Our leakage sensor uses a ring core of thin annealed magnetic ribbon: 19.2 mm outside, 13.4 mm inside, 4.1 mm high. The ribbon is brittle and loses its permeability under pressure, and it will be wound with 1,000 turns of 0.1 mm enamelled wire. Design what goes between core and wire.

The wire needs 0.5 mm all round. After winding, the ring may be no more than 22 mm across and 6.2 mm high. The bore must keep at least 10.8 mm free, since two insulated mains leads pass through it.

The core goes in by hand or machine and is fixed with a little glue before winding. The sensor sits in a closed case that gets warm. 500,000 a year.

The core needs a shell that takes the winding's pull. A ring-shaped trough does that in one moulding: the core drops in from the open side, and the wire then closes it.

I choose PBT with 30% glass for stiffness in thin walls, since a soft cup would pass the pressure on to the ribbon. The side walls are 0.6 mm and the floor is 0.7 mm, near enough alike for the cup to fill evenly and stay flat.

The trough is 13.1 mm inside and 19.5 mm outside, 0.15 mm clear of the core all round, and 4.3 mm deep. The core therefore lies 0.2 mm below the rim, and wire crossing the open side rests on the plastic edges.

A trough to the core's own sizes leaves no play at its sides: a core that is slightly over size won't drop in, or the walls squeeze it and it loses permeability. The four edges that the wire bends round have a 0.3 mm radius, since sharp ones can cut its enamel.

Outside, the cup measures 20.7 mm with an 11.9 mm bore, and it is 5 mm high. With 0.5 mm of wire all round, the finished ring is 21.7 mm across and 6 mm high, with a 10.9 mm bore for the leads, all within the limits. Thicker walls would come straight out of that bore.

CAD program (build123d, mm):

```python
"""Toroid cup."""

from build123d import *

TOROID_D = 21.7
TOROID_BORE = 10.9
TOROID_W = 6
WINDING = 0.5
CUP, CUP_FLOOR = 0.6, 0.7  # the side walls leave the core 0.15 of play all round
CUP_EDGE = 0.3


def shape(points):
    with BuildSketch(mode=Mode.PRIVATE) as sketch:
        with BuildLine():
            Polyline(points, close=True)
        make_face()
    return sketch.sketch


def spun(profile, axis=Axis.Z):
    """A round piece from its half section (radius, height)."""
    with BuildPart() as piece:
        with BuildSketch(Plane.XZ):
            add(shape(profile))
        revolve(axis=axis)
    return piece.part


def ring(bore, outside, low, high):
    return [(bore / 2, low), (outside / 2, low), (outside / 2, high), (bore / 2, high)]


def toroid_ring(inset, top=None):
    return ring(TOROID_BORE + 2 * inset, TOROID_D - 2 * inset, inset, TOROID_W - (inset if top is None else top))


with BuildPart() as cup:
    add(spun(toroid_ring(WINDING)))
    fillet(cup.edges().filter_by(GeomType.CIRCLE), CUP_EDGE)  # the wire bends round these four edges
    add(Pos(0, 0, CUP_FLOOR - CUP) * spun(toroid_ring(WINDING + CUP, 0)), mode=Mode.SUBTRACT)

result = cup.part
```
